A roof over the robot's front scanner, 50 a year. x is forward of the drive axle, y from the centre line, z above the floor.

It rests on two steel seats, top z = 176, x = 683 to 716, |y| = 255 to 358, with M4 threads at (700, ±272), (691, ±312) and (691, ±337). Nothing may stand between z = 126 and 176 ahead of the seats: the scanner looks out there. Its hood, at (730, 0), is 94 mm across and reaches z = 191. Racks pass over, so nothing may exceed z = 200, nor x = 806 at the front. Light strips stand beside it from |y| = 368.5.

The 3 mm deck cover ends on it at x = 675.5, flush on top, with M4 screws at (668, ±150) and (666, ±360). Three 22 mm switches go in at x = 697, y = -173, -123 and 158, up to 20 mm high above their panel; the first has a head 26 mm wide, the other two 30 mm. People also pull a dead robot by this part, about 300 N.

A roof 736 mm wide on two seats at its ends, only 24 mm high, with sunk switches and a hollow over the scanner, is easiest cut from solid: 6061-T6 plate, milled from both faces, then powder coated.

Over the hood a 102 mm pocket, 17 mm deep, leaves 2 mm above the hood and a 7 mm roof. Two more pockets of the same depth beside it take out weight. The switches sit in wells 20 mm deep, so even the tallest ends level with the deck, on 4 mm of metal.

The rear edge has a step 3 mm deep, on which the deck cover lies flush; its four screws find their threads there. Two slots of 33 × 100 mm give the hands a hold. Their edges, above and below, and the roof's lower edge at the front and sides have a 1 mm chamfer: sharp ones would cut fingers that pull with 300 N. The front corners have an 85 mm radius and the upper edge 3 mm. Six long countersunk M4 screws hold it down.

The part in FreeCAD (millimetres):

```python
"""Front brow: x and y as on the robot, z = 0 at its underside, 176 above the floor. With front = False, the rear brow, turned to the front."""

import FreeCAD as App
import Part
from FreeCAD import Vector

HEIGHT = 200
BROW_Z = 176
DECK_T = 3
DECK_END = 676
DECK_CORNER = 660
GAP = 0.5  # each cover stands back so far from a seam
BROW_X, BROW_Y, BROW_R, BROW_EDGE, BROW_LIP_Y = 801, 368, 85, 3, 190
BROW_SEAM_Y = 288
SEAM_DEEP = 0.4
HAND_SLOT, HAND_SLOT_AT = (100, 33), (768, 229)
HAND_EDGE = 1  # chamfer of the edges that fingers pull on
SWITCH_X, SWITCH_YS, SWITCH_SINK = 697, {"reset": -173, "start": -123, "key": 158}, 20
ANTENNA, ANTENNA_AT, ANTENNA_SCREW = (76, 90), (757, 104), 50  # as seen with the rear brow turned to the front
END_SCANNER_X = 730
BROW_SCREWS = [(700, 272), (691, 312), (691, 337)]
DECK_SCREW_Y = 365
END_SCREW = (668, 150)
SIDES = (-1, 1)
CLEAR = {3: 3.4, 4: 4.5, 5: 5.5, 6: 6.6, 8: 9, 10: 11, 12: 13.5}


def paired(points):
    """Each point, and its mirror image across the centre line."""
    return [(x, s * y) for x, y in points for s in SIDES]


def tapped(m, points, depth):
    return [Part.makeCylinder(m / 2, depth, Vector(x, y, 0)) for x, y in points]


def sunk(m, points, depth):
    """Holes for ISO 10642 heads."""
    r, head = CLEAR[m] / 2, 2.24 * m / 2
    tools = []
    for x, y in points:
        tools.append(Part.makeCylinder(r, depth, Vector(x, y, 0)))
        tools.append(Part.makeCone(r, head, head - r, Vector(x, y, depth - (head - r))))
    return tools


def box(x0, x1, y0, y1, z0, z1):
    return Part.makeBox(x1 - x0, y1 - y0, z1 - z0, Vector(x0, y0, z0))


def uprights(shape):
    return [e for e in shape.Edges if e.BoundBox.ZLength > 1]


def rounded_box(x0, x1, y0, y1, height, r):
    block = box(x0, x1, y0, y1, 0, height)
    return block.makeFillet(r, uprights(block))


def slot(x, y, length, width, height):
    """A slot along y."""
    r, h = width / 2, (length - width) / 2
    a, b = Vector(x + r, y - h, 0), Vector(x + r, y + h, 0)
    c, d = Vector(x - r, y + h, 0), Vector(x - r, y - h, 0)
    outline = Part.Wire([
        Part.LineSegment(a, b).toShape(),
        Part.Arc(b, Vector(x, y + h + r, 0), c).toShape(),
        Part.LineSegment(c, d).toShape(),
        Part.Arc(d, Vector(x, y - h - r, 0), a).toShape(),
    ])
    return Part.Face(outline).extrude(Vector(0, 0, height))


def score(x0, x1, y, z, deep):
    """Square V-groove along x."""
    a = Vector(x0, y - deep, z)
    section = Part.makePolygon([a, Vector(x0, y + deep, z), Vector(x0, y, z - deep), a])
    return Part.Face(section).extrude(Vector(x1 - x0, 0, 0))


def edges_at(shape, z):
    return [e for e in shape.Edges if e.BoundBox.ZLength < 0.01 and abs(e.CenterOfMass.z - z) < 0.01]


FRONT_LIP_SCREWS = paired([END_SCREW, (END_SCREW[0] - 2, DECK_SCREW_Y - 5)])
PANEL_HOLE = 22.3
BROW_H, BROW_LIP_X, BROW_START = HEIGHT - BROW_Z, DECK_CORNER - 1, DECK_END + GAP
SCANNER_POCKET, BROW_POCKET_DEEP, BROW_POCKET_R, BROW_INNER_R = 102, 17, 12, 6.5
SWITCH_WELLS = {"reset": 27, "start": 36, "key": 36}
BROW_POCKETS = {True: [(728, 788, -165, -62), (728, 788, 62, 165)], False: [(728, 788, -165, -62)]}  # lighten the brow from below
ANTENNA_SCREWS = [(ANTENNA_AT[0], ANTENNA_AT[1] + s * ANTENNA_SCREW) for s in SIDES]


def brow_holes(front):
    lip = FRONT_LIP_SCREWS if front else paired([END_SCREW])
    return sunk(4, paired(BROW_SCREWS) + ([] if front else ANTENNA_SCREWS), BROW_H) + tapped(4, lip, BROW_H - DECK_T)


def brow_block(front):
    block = box(BROW_LIP_X if front else BROW_START, BROW_X, -BROW_Y, BROW_Y, 0, BROW_H)
    block = block.makeFillet(BROW_R, [e for e in uprights(block) if abs(e.CenterOfMass.x - BROW_X) < 0.1])
    if not front:  # the rear brow's lip ends short of the robot's lifting pads, which stand beside it
        block = block.fuse(box(BROW_LIP_X, BROW_START, -BROW_LIP_Y, BROW_LIP_Y, 0, BROW_H)).removeSplitter()
        block = block.makeFillet(BROW_INNER_R, [e for e in uprights(block) if abs(e.CenterOfMass.x - BROW_START) < 0.1 and abs(e.CenterOfMass.y) < BROW_Y - 1])
    return block


front = True

brow = brow_block(front)
brow = brow.makeFillet(BROW_EDGE, [e for e in edges_at(brow, BROW_H) if e.CenterOfMass.x > BROW_START + 1])
brow = brow.makeChamfer(HAND_EDGE, [e for e in edges_at(brow, 0) if e.CenterOfMass.x > BROW_START + 1])
brow = brow.cut(box(BROW_LIP_X - 1, BROW_START, -BROW_Y - 1, BROW_Y + 1, BROW_H - DECK_T, BROW_H + 1))  # the deck cover lies on this lip

openings = [slot(x, y, *HAND_SLOT, BROW_H) for x, y in paired([HAND_SLOT_AT])]
if not front:
    (x, y), half_x, half_y = ANTENNA_AT, (ANTENNA[0] + 1) / 2, (ANTENNA[1] + 1) / 2
    openings.append(rounded_box(x - half_x, x + half_x, y - half_y, y + half_y, BROW_H, BROW_INNER_R))
brow = brow.cut(openings)
(slot_x, slot_y), rims = HAND_SLOT_AT, edges_at(brow, 0) + edges_at(brow, BROW_H)
brow = brow.makeChamfer(HAND_EDGE, [e for e in rims if abs(e.CenterOfMass.x - slot_x) < HAND_SLOT[1] and abs(abs(e.CenterOfMass.y) - slot_y) < HAND_SLOT[0] / 2 + 1])  # the hand slots, below and above

pockets = [Part.makeCylinder(SCANNER_POCKET / 2, BROW_POCKET_DEEP, Vector(END_SCANNER_X, 0, 0))]
for pocket in BROW_POCKETS[front]:
    pockets.append(rounded_box(*pocket, BROW_POCKET_DEEP, BROW_POCKET_R))
brow = brow.cut(pockets)

if front:
    for name, y in SWITCH_YS.items():
        brow = brow.cut(Part.makeCylinder(PANEL_HOLE / 2, BROW_H, Vector(SWITCH_X, y, 0)))
        brow = brow.cut(Part.makeCylinder(SWITCH_WELLS[name] / 2, SWITCH_SINK, Vector(SWITCH_X, y, BROW_H - SWITCH_SINK)))

brow = brow.cut([score(BROW_LIP_X, BROW_X + 1, s * BROW_SEAM_Y, BROW_H, SEAM_DEEP) for s in SIDES])
brow = brow.cut(brow_holes(front))

result = brow
Part.show(result)
```
